Two mirrored wheel arms on a floor robot have gear cases that need closing; one cover should fit both. Datum: wheel axis on the case's open rim; x runs toward the arm's pivot, z outward.

- Case rim: x -21.5 to 59, y ±17; corner radii 16 mm at the wheel's end, 8 mm at the pivot's.
- Screws, 2.2 mm, at (-17.9, 0) and (46, ±13.4).
- Two 2 mm gear pins at x = 17.4 and 34.8 end at z = 1.1 and need support there.
- The gears on them end at z = -0.4 and -4.3; leave them 0.1 to 0.3 mm of end play on this side.
- The arm swings in a 4.3 mm hole at x = 52.2, in a fixed wall 1.8 mm thick whose face is at z = 4.5. Behind it 1 mm is free. Past the pivot the wall curves in: 10 and 11 mm beyond it, measured level, its face is at z = 2.1 and 1.6. The arm's x axis rises by 5° at rest and by 28° with the wheel dropped.
- That pivot carries 11 N and runs dry.
- Hair and dust must stay out.
- 100,000 a year.

Case, screws, pins and pivot lie on or mirror about the x axis, so a symmetrical cover serves left and right. The wall's curve doesn't: it meets the opposite corner on the other arm, so both corners are chamfered.

It is a 2 mm acetal plate, moulded in a flat two-plate tool; acetal suits the dry pivot. A 4 mm stub turns in the wall's hole with 0.15 mm of play all round. It stands on a conical boss whose shoulder stays 0.2 mm off the wall. With 11 N at its tip, 2.2 mm out, the stub sees 24 N mm / 6.3 mm³ = 4 MPa. A rib across the boss stiffens the plate there, and a core from inside keeps the boss from being a thick lump.

Two bosses, 4.1 and 0.2 mm deep, reach in to the gears and leave each 0.2 mm of end play. Their blind 2.05 mm bores support the pins. Low domes outside thicken the plate over those bores. The outer edge is chamfered by about 1 mm. With the wheel dropped, the plate's lower corner reaches 11 mm past the pivot, where a square edge would strike the curved wall; the chamfered one passes it by 0.1 mm. An arm that has floated outward by its 0.2 mm brushes the curve there, which eases it back in.

CAD program (build123d, mm):

```python
"""Gear cover. Its origin is on the wheel's axis, 14.1 mm inboard of the case's open rim, so the rim lies at z = CASE_H."""

import math
from build123d import *

WALL, THIN, LEAD_IN = 2.0, 1.6, 0.3
DRAFT = 1.0
FINE_DRAFT = 0.5
SMALL = dict(d=2.2, length=6.5, head=4.2, high=1.8, pilot=1.75, clear=2.5, boss=4.6)  # thread-forming screw 2.2 x 6.5
PIN_D, PIN_L = 2, 16  # gear pins
MODULE = 0.6
PINION_TEETH = 12
WHEEL_TEETH = 46
STAGE = MODULE * (PINION_TEETH + WHEEL_TEETH) / 2
GEAR_W = 3.4
PINION_W = 4.4
ARM_X = 115.6
ARM_L = 3 * STAGE
CASE_U, CASE_V, CASE_H = (-21.5, 59), 17, 14.1
CASE_SCREWS = [(-17.9, 0), (46, 13.4), (46, -13.4)]
CLUSTER_Z = (2.0, 5.9)
GEAR_PIN_Z = -0.8
STUB_D = 4
WELL_X = (99.6, 134.2)
WAYS = {"x": Vector(1, 0, 0), "y": Vector(0, 1, 0), "z": Vector(0, 0, 1)}
FRAMES = {"x": Plane.YZ, "y": Plane.XZ, "z": Plane.XY}


def outline(corners):
    """A face through corners (u, v), or (u, v, radius) where one is rounded."""
    with BuildSketch() as sketch:
        Polygon(*[corner[:2] for corner in corners], align=None)
        for u, v, *radius in corners:
            if radius:
                fillet(sketch.vertices().sort_by_distance((u, v, 0))[0], radius[0])
    return sketch.face()


def oblong(u, v, r=0):
    """A rectangle between two values of u and of v."""
    (u0, u1), (v0, v1) = sorted(u), sorted(v)
    with BuildSketch() as sketch:
        with Locations(((u0 + u1) / 2, (v0 + v1) / 2)):
            RectangleRounded(u1 - u0, v1 - v0, r) if r else Rectangle(u1 - u0, v1 - v0)
    return sketch.face()


def disc(at, d):
    return Pos(*at[:2]) * Face(Wire.make_circle(d / 2))


def drafted(face, span, draft=DRAFT, along="z"):
    """A face extruded from span[0] to span[1]; it shrinks on the way by the draft."""
    way = WAYS[along]
    solid = Solid.extrude(Pos(way * span[0]) * (FRAMES[along] * face), way * (span[1] - span[0]))
    sides = [side for side in solid.faces() if abs(side.normal_at().dot(way)) < 1e-6]
    return solid.draft(sides, Plane(way * span[0], z_dir=way * (span[1] - span[0])), draft) if draft else solid


def block(x, y, z, draft=DRAFT, r=0, along="z"):
    """A drafted block; along its pull the first value is its root."""
    u, v, span = {"x": (y, z, x), "y": (x, z, y), "z": (x, y, z)}[along]
    return drafted(oblong(u, v, r), span, draft, along)


def post(at, d, span, draft=FINE_DRAFT, along="z"):
    """A drafted round post or bore, d across at span[0]."""
    return drafted(disc(at, d), span, draft, along)


def seat(at, d, span, draft=0, along="z"):
    """A bore with a lead-in at span[0]."""
    mouth, end = span
    return post(at, d, span, draft, along).fuse(post(at, d + 2 * LEAD_IN, (mouth, mouth + math.copysign(LEAD_IN + 0.2, end - mouth)), 40, along))


def plug(at, d, span, draft=0, along="z"):
    """A peg or journal with a lead-in at span[1]."""
    root, tip = span
    neck = tip - math.copysign(2 * LEAD_IN, tip - root)
    return post(at, d, (root, neck), draft, along).fuse(post(at, d - 2 * abs(neck - root) * math.tan(math.radians(draft)), (neck, tip), 25, along))


def about(middle, size):
    return middle - size / 2, middle + size / 2


def case_plan(inset=0.0):
    front, back, v = CASE_U[0] + inset, CASE_U[1] - inset, CASE_V - inset
    return outline([(front, -v, 16 - inset), (back, -v, 8 - inset), (back, v, 8 - inset), (front, v, 16 - inset)])


top, shoulder = CASE_H + WALL, WELL_X[1] - 0.2 - ARM_X
thrust_faces = [((k * STAGE, 0), z + GEAR_W + PINION_W + 0.2) for k, z in zip((2, 1), CLUSTER_Z)]
with BuildPart() as cover:
    add([drafted(case_plan(0.1), (CASE_H, top - 1), 0), drafted(case_plan(0.1), (top - 1, top), 48),  # the chamfer is for the curve of the fixed wall
         post((ARM_L, 0), 11, (top, shoulder), 40), plug((ARM_L, 0), STUB_D, (shoulder, shoulder + 2.2)),
         *[post((k * STAGE, 0), 4.6, (top, top + 0.6), 5) for k in (1, 2)], block(about(ARM_L - 1, THIN), about(0, 2 * CASE_V - 8), (top, shoulder - 1), 3),
         *[post(at, 4.6, (CASE_H, z)) for at, z in thrust_faces]])
    add([*[post(at, SMALL["clear"], (CASE_H, top), 0) for at in CASE_SCREWS], post((ARM_L, 0), 3.6, (CASE_H, shoulder - 1.2), DRAFT),
         *[seat(at, PIN_D + 0.05, (z, GEAR_PIN_Z + PIN_L + 0.2)) for at, z in thrust_faces]], mode=Mode.SUBTRACT)

result = cover.part
```
